Cabinet air, 120 m³/h, must fall from a shallow plenum to a fan hood inside a wall-hung cooler without meeting the room air outside. Dimensions are in mm: across from the centre line (right positive), up from the underside, out from the back plate's rear face.

- Back plate: front face 1.2 out, closes the duct's rear except for slots from 328 up, which let in cabinet air; rivets at 119.5 across, 337.5 and 378 up
- Plenum: underside 322 up, front face 32 out, open right of 2 across, below 386 up (side wall: 390); rivets at -6 across, same heights
- Hood: mouth 243 up, inside 0.6 to 123 across, front edge 60.6 out; its right ear reaches 280 up
- Condenser plates end 400 up
- Outer fan blows from 106 out and needs free space
- 3 mm foam will line the front wall; keep 5,000 mm² free
- A probe lead leaves at the left through a 9 mm grommet hole
- 3,000 a year

Three folded walls and a top are enough, because the back plate closes the rear, and its slots let in only cabinet air. The duct is 1 mm galvanised DX51D, laser-cut and folded, with its seams sealed.

The front stands 60 mm out, which leaves the outer fan 46 mm to blow into. Inside, 109.2 mm of width and 54.8 mm of depth in front of the foam give 5,980 mm², so 120 m³/h falls at 5.6 m/s. The top, at 390 mm, passes 10 mm under the condenser's plates.

Each joint follows its neighbour. On the left a 15 mm flange lies on the plenum's front. On the right another lies on the back plate, and it starts at 283 mm, just above the hood's ear. At the foot, the left and front walls reach 7 mm down into the hood, so the air is led past the joint. The hood is wider on the right, so there the wall turns outward at 243 mm and covers the step. This turned edge ends 57 mm out, 3.6 mm short of the hood's front edge, and sealant must fill that gap.

The probe's grommet sits in the left wall, 46 mm out.

The model, in CadQuery:

```python
"""Duct."""

from math import tan
import cadquery as cq

SHEET, HEAVY, SEAM, FLANGE = 1, 1.2, 0.2, 15
RIVET_HOLE = 4.1
GROMMET_HOLE = 9
LAP_Y = -HEAVY - SHEET
EDGE_Y = -HEAVY - SEAM
DUCT_RIVETS = [(119.5, 337.5), (119.5, 378)]
INNER_RIVETS = [(-6, z) for _, z in DUCT_RIVETS]
HOOD_RIVETS = [(-26, 273), (129.5, 273)]
PLENUM_X = 111
PLENUM_Y = -32
PLENUM_FOOT = 322
DUCT_LEFT, DUCT_RIGHT, DUCT_Y, DUCT_FOOT, DUCT_TOP, DUCT_LAP = 1, PLENUM_X + SEAM + SHEET, -60, 243, 390, 7
HOOD_RIGHT = 124
PROBE_GROMMET = (-46, 275)


def span(u0, u1, v0, v1):
    return [(u0, v0), (u1, v0), (u1, v1), (u0, v1)]


def flat(plane, outline, start, t=SHEET):
    """A flat piece of sheet."""
    return cq.Workplane(plane).workplane(offset=start).polyline(outline).close().extrude(t)


def bent(plane, corners, start, end, t=SHEET, closing=()):
    """A folded strip, its metal to the left of the corners. Closing legs are wider, to shut a box's seams."""
    r, points = t, [cq.Vector(*corner) for corner in corners]
    ways = [(b - a).normalized() for a, b in zip(points, points[1:])]
    setbacks = [0, *[(r + t if u.cross(v).z > 0 else r) * tan(u.getAngle(v) / 2) for u, v in zip(ways, ways[1:])], 0]
    legs = []
    for i, way in enumerate(ways):
        a, b = points[i] + way * setbacks[i], points[i + 1] - way * setbacks[i + 1]
        left = cq.Vector(-way.y, way.x) * t
        legs.append([(p.x, p.y) for p in (a, b, b + left, a + left)])

    profile = cq.Workplane(plane).workplane(offset=start).moveTo(*legs[0][0]).lineTo(*legs[0][1])
    for leg in legs[1:]:
        profile = profile.tangentArcPoint(leg[0], relative=False).lineTo(*leg[1])
    profile = profile.lineTo(*legs[-1][2]).lineTo(*legs[-1][3])
    for leg in reversed(legs[:-1]):
        profile = profile.tangentArcPoint(leg[2], relative=False).lineTo(*leg[3])
    strip = profile.close().extrude(end - start)
    for i in closing:
        strip = strip.union(flat(plane, legs[i], start - t + SEAM, end - start + 2 * (t - SEAM)))
    return strip


left, right, root, top, lap = DUCT_LEFT, DUCT_RIGHT, DUCT_Y + 2 * SHEET, DUCT_TOP - 2 * SHEET, PLENUM_Y - SHEET
flange_foot = HOOD_RIVETS[1][1] + 10
part = (
    bent("XY", [(left, lap - 2), (left, DUCT_Y), (right, DUCT_Y), (right, LAP_Y - 2)], DUCT_FOOT + 3 * SHEET, top)
    .union(bent("XY", [(left - FLANGE, lap), (left, lap), (left, root)], PLENUM_FOOT + 2, DUCT_TOP))
    .union(bent("XY", [(right, root), (right, LAP_Y), (right + FLANGE, LAP_Y)], flange_foot, DUCT_TOP))
    .union(bent("YZ", [(PLENUM_Y - SEAM, DUCT_TOP), (DUCT_Y, DUCT_TOP), (DUCT_Y, PLENUM_FOOT)], left + 2 * SHEET, right - 2 * SHEET, closing=[0]))
    # Two walls lap into the hood; the third turns out and covers the hood's greater width
    .union(flat("YZ", span(root, EDGE_Y, DUCT_FOOT - DUCT_LAP, PLENUM_FOOT), left))
    .union(flat("XZ", span(left + 2 * SHEET, right - 2 * SHEET, DUCT_FOOT - DUCT_LAP, PLENUM_FOOT), -DUCT_Y - SHEET))
    .union(bent("XZ", [(right - SHEET, flange_foot - 2), (right - SHEET, DUCT_FOOT), (HOOD_RIGHT, DUCT_FOOT)], -EDGE_Y, -root - SHEET))
)
rivet_holes = cq.Workplane("XZ").pushPoints(DUCT_RIVETS + INNER_RIVETS).circle(RIVET_HOLE / 2).extrude(-DUCT_Y)
grommet_hole = cq.Workplane("YZ").workplane(offset=left).center(*PROBE_GROMMET).circle(GROMMET_HOLE / 2).extrude(SHEET)

result = part.cut(rivet_holes).cut(grommet_hole)
```
